The free end of a 344 mm lead screw, 6 mm in diameter and about 70 g, needs steadying so that it does not whip. The motor at the other end takes all thrust; here the screw must be free to grow lengthwise.

The screw ends in a journal 4 mm in diameter and 10 mm long. Its axis lies 8 mm above a 6 mm aluminium plate. Two M3 threads in the plate, 9 mm to either side of the axis, are in line with a point 4 mm from the journal's tip.

A moving carriage passes 13 mm above the plate, and its rail block passes 13.5 mm from the axis on one side. The journal turns both ways, in a chamber at up to 50 °C that should not be oiled, because optics are close by. We build 600 instruments a year, with one of these in each.

A ball bearing would be more than this light load needs. About half the screw's weight, 0.35 N, rests here, so a plain hole in acetal can run dry.

The support is a small upside-down T, laser cut from 8 mm sheet and then drilled in a jig. The hole is 4.2 mm: the 0.2 mm of clearance lets the journal turn and slide as the screw grows. The 8 mm thickness covers most of the journal.

It stands 12 mm high, 1 mm under the carriage, and its feet reach 13 mm from the axis, 0.5 mm short of the rail block. The feet are 4 mm high.

The upright is 7.6 mm wide. With 2.2 mm fillets at its foot it ends 6 mm from the axis, just inside the heads of the M3 button screws. That leaves 1.7 mm of acetal beside the hole, enough for this load.

The model, in FreeCAD:

```python
"""Screw support."""

import FreeCAD as App
import Part
from FreeCAD import Vector

DOWN = Vector(0, 0, -1)
LEFT = Vector(-1, 0, 0)
CLEAR = 3.4

LEAD_H = 8
JOURNAL_D = 4
BRACKET_T = 8
SUPPORT_EAR_H = 4
SUPPORT_HOLES_APART = 18
SUPPORT_SCREWS = [Vector(0, y, SUPPORT_EAR_H) for y in (-SUPPORT_HOLES_APART / 2, SUPPORT_HOLES_APART / 2)]
SUPPORT_HOLES = [Part.makeCylinder((JOURNAL_D + 0.2) / 2, BRACKET_T, Vector(BRACKET_T / 2, 0, LEAD_H), LEFT)]
SUPPORT_HOLES += [Part.makeCylinder(CLEAR / 2, SUPPORT_EAR_H, p, DOWN) for p in SUPPORT_SCREWS]


def eared(half, low, high, ear_half, ear_low, ear_high, x0, r):
    """A plate with an ear at each side, BRACKET_T thick along x."""
    plate = Part.makeBox(BRACKET_T, 2 * half, high - low, Vector(x0, -half, low))
    ears = Part.makeBox(BRACKET_T, 2 * ear_half, ear_high - ear_low, Vector(x0, -ear_half, ear_low))
    body = plate.fuse(ears).removeSplitter()
    # edges along x at the plate's sides: top corners and ear roots
    edges = [
        e for e in body.Edges
        if abs(e.CenterOfMass.x - (x0 + BRACKET_T / 2)) < 0.01
        and abs(abs(e.CenterOfMass.y) - half) < 0.01
    ]
    return body.makeFillet(r, edges)


support = eared(3.8, 0, LEAD_H + 4, SUPPORT_HOLES_APART / 2 + 4, 0, SUPPORT_EAR_H, -BRACKET_T / 2, 2.2)
support = support.cut(SUPPORT_HOLES)

result = support
Part.show(result)
```
